- Job: hold the moving end of a cable chain beside and above a carriage plate.
- Datum: the plate's side face, its underside, and its first M5 thread along the travel.
- The side face is 18 mm high, with M5 threads at mid-height, at 0, 80 and 180 mm.
- The chain's end stands level, 63.5 mm above the underside, on two M5 screws 49 and 79 mm out from the side face, 166 mm along. It needs nuts from below.
- The chain is 66 mm wide, from 31 to 97 mm out from the side face. It arrives from the 0 end, a few millimetres below this seat in mid-travel. At the end of the travel toward the 0 side it hangs about 50 mm below the seat at the first thread. So nothing may stand under or close beside it before about 145 mm.
- Load: weight and jerks of chain and cables, up to 50 N in any direction.
- Indoors, near coolant and oil.
- 60 a year.

The chain sits out to one side and above, so a single bend does the job: a leg on the plate's side and a shelf on top. I laser-cut it from 4.76 mm mild steel, bend it once and zinc it against coolant.

The leg is 205 mm long to reach all three threads. The shelf is only 45 mm long and 98 mm deep, and begins at 145 mm, where the chain has ended. The leg is stepped down before that, 14 mm below the shelf's top, which also frees the bend. At the end of the travel toward the 0 side the chain hangs lower than this step, beside the leg: 31 − 4.76 = 26 mm clear of it, and 21 mm clear of its screws' 5 mm heads.

The narrowest section is the 45 mm strip at the bend. With 50 N at 64 mm it sees 3,200/(45 × 4.76²/6) = 19 MPa, far below the steel's yield. The chain's holes are plain, 5.5 mm, for screws and nuts.

The part in FreeCAD (millimetres):

```python
"""Chain bracket, drawn upside down.

The origin lies on the plate's side face, level with the shelf's top, 190 mm along from the first thread.
x points out from the side face, y back toward the first thread, and z down.
"""

import FreeCAD as App
import Part
from FreeCAD import Vector
from math import cos, radians, sin, sqrt

CLEAR = {3: 3.4, 4: 4.5, 5: 5.5, 6: 6.6, 8: 9}
GUIDE_H = 30
SEAT_Z = 799
THICK_T = 18
DECK_Z = SEAT_Z + GUIDE_H
DECK_W = 208
LINK_PITCH = 38
LINK_H = 33
LINK_BEND = 45
X_LINKS, LINKS_LYING, CROWN_LINKS = 40, 24, 4
FITTING_SCREWS = 30
FITTING_SCREW_Y = 42
BRACKET_T = 4.76
TRAY_Z = 750
CHAIN_X, CHAIN_Y, CHAIN_Z, CHAIN_END_Z = 168, 1470, TRAY_Z + LINK_H / 2, 909
BRACKET_FRONT, SHELF_FRONT, BRACKET_BACK, SHELF_W, BRACKET_SCREWS = 910, 1070, 1115, 98, (925, 1005, 1105)
SHELF_Z = CHAIN_END_Z - LINK_H / 2
UP = Vector(0, 0, 1)
RIGHT = Vector(1, 0, 0)
FAR = Vector(0, 1, 0)


def pair(apart, middle=0):
    return (middle - apart / 2, middle + apart / 2)


def drill(shape, points, d, depth, way):
    return shape.cut([Part.makeCylinder(d / 2, depth, p, way) for p in points])


def angle_section(t, foot, leg):
    """A sheet bent once, inside radius t: the foot along x, the leg along z."""
    def bend(r, start, end):
        middle = 2 * t - r / sqrt(2)
        return Part.Arc(start, Vector(middle, 0, middle), end).toShape()

    inner = [Vector(2 * t, 0, t), Vector(t, 0, 2 * t)]
    outer = [Vector(0, 0, 2 * t), Vector(2 * t, 0, 0)]
    foot_end = [Vector(foot, 0, 0), Vector(foot, 0, t)]
    leg_end = [Vector(t, 0, leg), Vector(0, 0, leg)]
    edges = Part.makePolygon([outer[1]] + foot_end + [inner[0]]).Edges
    edges.append(bend(t, *inner))
    edges += Part.makePolygon([inner[1]] + leg_end + [outer[0]]).Edges
    edges.append(bend(2 * t, *outer))
    return Part.Face(Part.Wire(edges))


BRACKET = App.Placement(Vector(DECK_W / 2, BRACKET_BACK, SHELF_Z), App.Rotation(RIGHT, 180))


def within(frame, points):
    """Places of the product, as the piece at frame has them."""
    return [frame.inverse().multVec(p) for p in points]


BRACKET_HOLES = [Vector(DECK_W / 2 + BRACKET_T, y, DECK_Z + THICK_T / 2) for y in BRACKET_SCREWS]
FITTING_HOLES = [Vector(x, FITTING_SCREW_Y, -LINK_H / 2) for x in pair(FITTING_SCREWS)]


def zero_of(rising, low, high):
    for _ in range(40):
        middle = (low + high) / 2
        low, high = (middle, high) if rising(middle) < 0 else (low, middle)
    return middle


class Chain:
    """It runs from its origin along -y, bends toward +z, and comes back to an end that lies span higher."""

    def __init__(self, origin, links, span, lying):
        self.links, self.span = links, span
        self.end = origin + Vector(*self.pivots(self.turns(lying))[-1])

    @staticmethod
    def pivots(turns):
        pivots = [(0, 0, 0)]
        for turn in turns:
            _, y, z = pivots[-1]
            pivots.append((0, y - LINK_PITCH * cos(radians(turn)), z + LINK_PITCH * sin(radians(turn))))
        return pivots

    def turns(self, lying):
        """How far each link has turned when so many lie straight; the moving run climbs to its end."""
        def turns(climb):
            return [min(LINK_BEND * max(k + 1 - lying, 0), 180 - climb * min(1, (self.links - k) / CROWN_LINKS)) for k in range(self.links)]
        return turns(zero_of(lambda climb: self.pivots(turns(climb))[-1][2] - self.span, 0, 90))


X_CHAIN = Chain(Vector(CHAIN_X, CHAIN_Y, CHAIN_Z), X_LINKS, CHAIN_END_Z - CHAIN_Z, LINKS_LYING)

leg, relief = SHELF_Z - DECK_Z, 3 * BRACKET_T
length = BRACKET_BACK - BRACKET_FRONT
bracket = angle_section(BRACKET_T, SHELF_W, leg).extrude(FAR * (BRACKET_BACK - SHELF_FRONT))
plate = Part.makeBox(BRACKET_T, length, leg - relief, Vector(0, 0, relief))
bracket = bracket.fuse(plate).removeSplitter()

# the corners at the plate's far end and at the shelf's outer end
corners = [
    e for e in bracket.Edges
    if abs(e.Length - BRACKET_T) < 1e-4
    and (abs(e.CenterOfMass.y - length) < 1e-4 or abs(e.CenterOfMass.x - SHELF_W) < 1e-4)
]
bracket = bracket.makeFillet(4, corners)

bracket = drill(bracket, within(BRACKET, BRACKET_HOLES), CLEAR[5], BRACKET_T, -RIGHT)
bracket = drill(bracket, within(BRACKET, [X_CHAIN.end + p for p in FITTING_HOLES]), CLEAR[5], BRACKET_T, UP)

result = bracket
Part.show(result)
```
